Design the link between shoulder and elbow of a small robot arm. Datum: the shoulder axis, along y; the elbow axis is parallel, 78 mm above.

- It fits over discs with faces at y = ±30.3 at the shoulder and ±24.2 at the elbow. It is driven at −30.3 and +24.2.
- Each disc has four pilots on a 15 mm circle, two along the arm and two across it: 2 mm screws on the driven sides, 2.3 mm on the others. Screw heads in the discs' centres are up to 5.6 mm wide.
- Each disc also has a wedge 0.8 mm high, 8 mm wide at the axis, whose flanks open at 5° each toward the arm's back.
- The shoulder's box sweeps 45 mm about its axis from y = −19.6 to +21.6; its screw heads and bearing, which stand out further, sweep 39 mm. The forearm's tail sweeps 17.2 mm about the elbow from y = −18.8 to +13.9, and the leads behind it 19 mm from y = −6 to +14.
- A 12 mm bundle of leads runs down outside the +y leg, held by a 2.5 mm cable tie.
- Torque at stall: 0.9 N m at the shoulder, 0.3 at the elbow.
- 5,000 a year.

Two forks back to back suit the discs: a wide one below and a narrower one above, joined between the two sweeps. The lower web lies 48 mm from the shoulder and the upper one 21.5 mm from the elbow, so both clear. A thin wall between the webs makes them an I-beam, and gussets stiffen the corners. The lower gussets start at y = ±22.3, beside the box. The upper ones start at ±16.2, beside the leads, and stay 18.6 mm from the elbow across the tail's width.

The legs are long and only 2.2 mm thick. Moulded glass-filled nylon keeps them stiff where ABS would need more wall. At stall the driven leg sees about 10 MPa across its slotted section (900 N mm × 10 mm / 870 mm⁴).

A groove at each eye takes the disc's wedge. All four open to the back, so the arm slides on from the front and the forearm slides in from behind. The 8 mm eyes give access to the centre screws.

Paired slots, 4.4 mm wide, lighten the legs and leave a 6.4 mm bar that the cable tie goes round.

CAD program (build123d, mm):

```python
"""Upper arm. The shoulder axis is Y; the elbow lies up Z."""

import math
from build123d import *

WALL = 2
DRAFT = 0.5
EDGE_R = 0.6
EYE_HOLE, EYE_PCD = 8, 15
DRIVE_SCREW, PIVOT_SCREW, SCREW_PLAY = 2, 2.3, 0.2
KEY_H = 0.8
KEY_TAPER = 5
UPPER_L, LINK_W, LEG_T = 78, 20, 2.2
LOW_FORK, TOP_FORK = 30.3, 24.2  # from the middle to the inside of a leg
STEP_Z, STEP_R, STEP_ROOT_R, WEB_Z, GUSSET_W, GUSSET_H, GUSSET_T = 50, 4, 1.8, 54.5, 8, 9, 1.3
SLOT_X, SLOT_W, LOW_SLOT, TOP_SLOT = 5.4, 4.4, (9.5, 41), (59, 74.5)


def lean(depth, angle=DRAFT):
    """How far a drafted face leans over that depth."""
    return depth * math.tan(math.radians(angle))


def tub(length, width, radius, depth, plane=Plane.XY, blend=0):
    """A drafted block of that size on the plane, which widens as it rises from it; blend rounds its floor's edges."""
    grow = lean(depth)
    with BuildPart(mode=Mode.PRIVATE) as block:
        with BuildSketch(plane.offset(depth)):
            RectangleRounded(length + 2 * grow, width + 2 * grow, radius + grow)
        extrude(amount=-depth, taper=DRAFT)
        if blend:
            fillet(block.faces().sort_by(Axis(plane.origin, plane.z_dir))[0].edges(), blend)
    return block.part


def eye(screw, start=0):
    """The holes of a link's eye: one for the centre screw, four for horn screws of that size."""
    with BuildSketch(mode=Mode.PRIVATE) as holes:
        Circle(EYE_HOLE / 2)
        with PolarLocations(EYE_PCD / 2, 4, start):
            Circle((screw + SCREW_PLAY) / 2)
    return holes.sketch


def key(play=0, angle=0, reach=LINK_W):
    """A disc's key, or the groove for it: round about the axis like the eye, and widening outward at that angle."""
    r, flank = (EYE_HOLE - play) / 2, math.radians(KEY_TAPER)
    root = (-r * math.sin(flank), r * math.cos(flank))
    mouth = (reach, root[1] + lean(reach - root[0], KEY_TAPER))
    with BuildSketch(mode=Mode.PRIVATE) as wedge:
        with BuildLine():
            Polyline((root[0], -root[1]), (mouth[0], -mouth[1]), mouth, root)
            ThreePointArc(root, (-r, 0), (root[0], -root[1]))
        make_face()
    return wedge.sketch.rotate(Axis.Z, angle)


def groove(at, outward, toward):
    """The open groove for a key, in the link's face at that place; its floor has draft toward its mouth."""
    outline = key()
    with BuildPart(mode=Mode.PRIVATE) as slot:
        with BuildSketch(Plane.XY.offset(-1)):
            add(outline)
        extrude(amount=WALL + 1)
        split(bisect_by=Plane((-EYE_HOLE / 2, 0, KEY_H), z_dir=(-lean(1), 0, 1)), keep=Keep.BOTTOM)
    return Plane(at, x_dir=toward, z_dir=outward) * slot.part


def upper_arm_holes(way):
    """Eyes and slots of the near (-1) or far (1) leg, read as (x, z). The near leg is driven at the shoulder, and the far one at the elbow."""
    shoulder, elbow = [eye(screw) for screw in (PIVOT_SCREW, DRIVE_SCREW)[::way]]
    with BuildSketch(mode=Mode.PRIVATE) as holes:
        add(shoulder)
        with Locations((0, UPPER_L)):
            add(elbow)
        for low, high in (LOW_SLOT, TOP_SLOT):
            with Locations((-SLOT_X, (low + high) / 2), (SLOT_X, (low + high) / 2)):
                SlotOverall(high - low, SLOT_W, rotation=90)
    return holes.sketch


def upper_arm_grooves():
    """The grooves for the four discs' keys, open to the back."""
    return [groove((0, way * half, z), (0, way, 0), (1, 0, 0)) for half, z in ((LOW_FORK, 0), (TOP_FORK, UPPER_L)) for way in (-1, 1)]


low, top, far, under = LOW_FORK + LEG_T, TOP_FORK + LEG_T, UPPER_L + LINK_W, STEP_Z - WALL
holes, grooves = {way: upper_arm_holes(way) for way in (-1, 1)}, upper_arm_grooves()
rooms = [tub(2 * half, z1 - z0, r, LINK_W / 2, Plane.YZ.shift_origin((0, 0, (z0 + z1) / 2)))
         for half, z0, z1, r in ((LOW_FORK, -LINK_W, under, STEP_R - WALL), (TOP_FORK, STEP_Z, WEB_Z, EDGE_R), (TOP_FORK, WEB_Z + WALL, far, EDGE_R))]
with BuildPart() as arm:
    with BuildSketch(Plane.YZ) as front:
        Polygon((-low, -LINK_W), (low, -LINK_W), (low, STEP_Z), (top, STEP_Z), (top, far), (-top, far), (-top, STEP_Z), (-low, STEP_Z), align=None)
        step = front.vertices().filter_by_position(Axis.Y, STEP_Z - 1, STEP_Z + 1)
        outer, inner = [v for v in step if abs(v.X) > top + 1], [v for v in step if abs(v.X) < top + 1]
        fillet(outer, STEP_R)
        fillet(inner, STEP_ROOT_R)
    extrude(amount=LINK_W, both=True)
    with BuildSketch(Plane.XZ):
        with Locations((0, UPPER_L / 2)):
            SlotCenterToCenter(UPPER_L, LINK_W, rotation=90)
    extrude(amount=2 * low, both=True, mode=Mode.INTERSECT)
    fillet([e for e in arm.edges() if e.bounding_box().size.Z > 0.1], EDGE_R)
    add(rooms + [room.mirror(Plane.YZ) for room in rooms], mode=Mode.SUBTRACT)
    with BuildSketch(Plane.YZ):
        for half, z, way in ((LOW_FORK, under, -1), (TOP_FORK, WEB_Z + WALL, 1)):
            corners = [(half + 0.5, z), (half + 0.5, z + way * GUSSET_H), (half, z + way * GUSSET_H), (half - GUSSET_W, z), (half - GUSSET_W, z - way * 0.5), (half, z - way * 0.5)]
            Polygon(*corners[::way], align=None)
        mirror(about=Plane.YZ)
        with Locations((0, (STEP_Z + WEB_Z) / 2)):  # the wall that makes an I-beam of the two webs
            Rectangle(2 * TOP_FORK + 1, WEB_Z - STEP_Z + 1)
    extrude(amount=GUSSET_T / 2, both=True)
    for way in holes:
        with BuildSketch(Plane.XZ):
            add(holes[way])
        extrude(amount=-way * 2 * low, mode=Mode.SUBTRACT)
    add(grooves, mode=Mode.SUBTRACT)

result = arm.part
```
